This is the fixed grip of a hand-squeezed vaccination syringe: four fingers hold its front while the palm closes a lever behind it, and 100,000 are needed a year, to stand boiling. From the centre of its front face, on the pump axis, the barrel's M19 × 1.5 tail enters 9 mm and must stop upright, held by two ribs at its sides that are 2 mm wide, 2.5 mm long and reach a radius of 9.8 mm; a 10.8 mm dose sleeve slides behind it, and its 12.7 mm flange must stop with its rear face at 33.5 mm. The lever turns on a 4.3 mm pin 75 mm back and 76.5 mm down, its cheeks 20.2 mm apart inside, with a spring coil 13.7 mm wide between them whose front leg pushes forward 48 mm below the axis; a full grip puts 300 N on the front 14.5 mm below the axis, shared, if the spring is left out, by barrel (243 N) and pin (57 N).

The grip is a beam between barrel and hinge, with 57 × 62 = 3,530 N mm where the fingers press. I mould it in PA6-GF30 as an oval, 24 mm wide, hollowed from behind by a drafted channel. That leaves walls of about 2.5 mm and makes room for the spring. The section has about 810 mm⁴, so the open rear edges see about 32 MPa.

The collar's thread is formed by an unscrewing pin and timed. Two grooves in its 19.1 mm mouth take the barrel's ribs, so the barrel clicks home upright. Behind the thread a bore tapers to 13 mm for the sleeve's flange and ends in the shoulder at 33.5 mm. An 11.5 mm guide in a boss carries the sleeve on to 42 mm.

At the heel two lugs, 19.4 mm over their outer faces, stand between the lever's cheeks. Their 4.6 mm holes leave the pin 0.3 mm of play.

The model, in CadQuery:

```python
"""Handle."""

import math
import cadquery as cq

HANDLE_X = 66.5
SLEEVE_X = 86.5
HINGE_X, HINGE_DROP = 141.5, 76.5
DRAFT = math.tan(math.radians(0.6))
TAIL_THREAD = 19
TAIL_L = 9
TAIL_PILOT = 2.5
MOUTH_D = 19.1
CLICK, CLICK_W, CLICK_FLANK = 0.25, 2, math.tan(math.radians(35))  # the ribs spread the collar's mouth by CLICK
STOP_X = 13.5
STOP_BORE = 13
SLEEVE_GUIDE_D = 11.5
COLLAR_D, SHOULDER_D, COLLAR_L, WAIST_D, WAIST_X, NECK_D, BLEND = 22.6, 24, 9, 18, 17.5, 20.6, 8
GRIP = [(-85.5, 67.5, 72, 3), (-84.7, 65.3, 74, 6), (-82, 62.5, 75.5, 9.5), (-76, 57.3, 73.5, 11.3), (-69, 51.7, 68, 11.6),
        (-60, 45.7, 61.3, 11.8), (-50, 40.5, 55.8, 12), (-35, 35, 49.7, 12), (-18, 31.4, 45.4, 12), (0, 30.3, 43.7, 12),
        (16, 31.2, 44.5, 11.8), (28, 33.4, 46.2, 11.2), (37, 35.7, 47, 9.6), (42.5, 38, 46.2, 6.6), (45, 40.2, 44.6, 3.4),
        (45.6, 41.4, 43.4, 1.4)]
CHANNEL = [(-83, 67.5, 6.6), (-80, 64, 7), (-75, 59.7, 7.4), (-69, 54.9, 8), (-60, 48.6, 8.9), (-50, 43.2, 9.3), (-35, 37.6, 9.4),
           (-18, 33.9, 9.4), (0, 32.8, 9.4), (16, 33.7, 9.2), (28, 35.9, 8.6), (36, 38, 7.1), (40.5, 39.7, 4.6),
           (42.3, 40.8, 2)]
LUG_R, LUG_Y, BOSS_D, BOSS_END = 6, 9.7, 15.4, 42
HANDLE_HINGE = (HINGE_X - HANDLE_X, -HINGE_DROP)
STOP_SHOULDER = SLEEVE_X + STOP_X - HANDLE_X
CHEEK_R = 6.3
PIN_Y = 12.3
PIN_HOLE = 4.6


def oval(z, front, back, half):
    """The grip's section: round in front, flatter behind."""
    widest = back - 0.35 * (back - front)
    return (
        cq.Workplane("XY", origin=(0, 0, z))
        .moveTo(widest, half)
        .ellipseArc(widest - front, half, 90, 270)
        .ellipseArc(back - widest, half, -90, 90)
        .close()
        .val()
    )


def trough(z, crown, depth, half, mouth):
    """A channel's section: an oval arc with its crown at x = crown, and drafted sides out to x = mouth."""
    spring = crown + depth
    wide = half + DRAFT * (mouth - spring)
    return (
        cq.Workplane("XY", origin=(0, 0, z))
        .moveTo(spring, half)
        .ellipseArc(depth, half, 90, 270)
        .lineTo(mouth, -wide)
        .lineTo(mouth, wide)
        .close()
        .val()
    )


def turned(points):
    """A profile in XY, revolved about the X axis."""
    return cq.Workplane("XY").polyline(points).close().revolve(360, (0, 0, 0), (1, 0, 0))


def clicks(x, length, play=0):
    """The two detent ribs on the barrel's pilot; with play, their grooves in the collar"""
    crest, half, root = MOUTH_D / 2 + CLICK + play, CLICK_W / 2 + play, 1
    ribs = (
        cq.Workplane("YZ", origin=(x, 0, 0))
        .polyline([(crest - root, -half - root / CLICK_FLANK), (crest, -half), (crest, half), (crest - root, half + root / CLICK_FLANK)])
        .close()
        .extrude(length)
        .mirror("XZ", union=True)
    )
    lead_in = turned([(x + length - 1.2, crest + CLICK), (x + length, crest + CLICK), (x + length, crest - CLICK - 0.1)])
    return ribs.cut(lead_in)


def hinge_disc(radius, offset=0):
    """A circle round the hinge's axis, ready to extrude."""
    x, z = HANDLE_HINGE
    return cq.Workplane("XZ", origin=(x, 0, z)).workplane(offset=offset).circle(radius)


def handle_skin():
    """Grip, horn (the turned collar, waist and neck) and hinge lugs, still solid."""
    grip = cq.Workplane(obj=cq.Solid.makeLoft([oval(*row) for row in GRIP]))
    horn = (
        cq.Workplane("XY")
        .moveTo(38, NECK_D / 2)
        .spline([(WAIST_X, WAIST_D / 2)], tangents=[(-1, 0), (-1, 0)], includeCurrent=True)
        .tangentArcPoint((COLLAR_L, SHOULDER_D / 2), relative=False)
        .lineTo(0, COLLAR_D / 2)
        .lineTo(0, 0)
        .lineTo(38, 0)
        .close()
        .revolve(360, (0, 0, 0), (1, 0, 0))
    )
    # the seam where the horn runs into the grip
    seam = cq.selectors.BoxSelector((28, -12, -12), (38, 12, 12), boundingbox=True)
    skin = grip.union(horn).edges(seam).fillet(BLEND)
    for offset in (LUG_Y, -LUG_Y - 5):
        skin = skin.cut(hinge_disc(CHEEK_R + 0.8, offset).extrude(5))
    return skin.union(hinge_disc(LUG_R).extrude(LUG_Y, both=True))


def handle_room():
    """The channel that hollows the grip from behind, round the boss that guides the sleeve."""
    room = cq.Workplane(obj=cq.Solid.makeLoft([trough(z, crown, 0.62 * half, half, 105) for z, crown, half in CHANNEL]))
    return room.cut(turned([(30, 0), (BOSS_END, 0), (BOSS_END, BOSS_D / 2), (30, BOSS_D / 2 + 0.3)]))


def handle_bore():
    """The mouth for the barrel's pilot, its thread, the bore for the sleeve's flange, the rear stop and the sleeve's guide"""
    stop, guide, mouth, socket = STOP_BORE / 2, SLEEVE_GUIDE_D / 2, TAIL_PILOT + 0.3, TAIL_L + 0.5
    bore = turned([
        (0, 0), (0, MOUTH_D / 2), (mouth, MOUTH_D / 2), (mouth, TAIL_THREAD / 2), (socket, TAIL_THREAD / 2), (socket, stop + 1),
        (socket + 1, stop + 0.26), (STOP_SHOULDER, stop), (STOP_SHOULDER, guide), (BOSS_END, guide + 0.09), (BOSS_END, 0),
    ])
    return bore.union(clicks(0, mouth, play=0.03))


result = (
    handle_skin()
    .cut(handle_room())
    .cut(handle_bore())
    .cut(hinge_disc(PIN_HOLE / 2).extrude(PIN_Y, both=True))
)
```
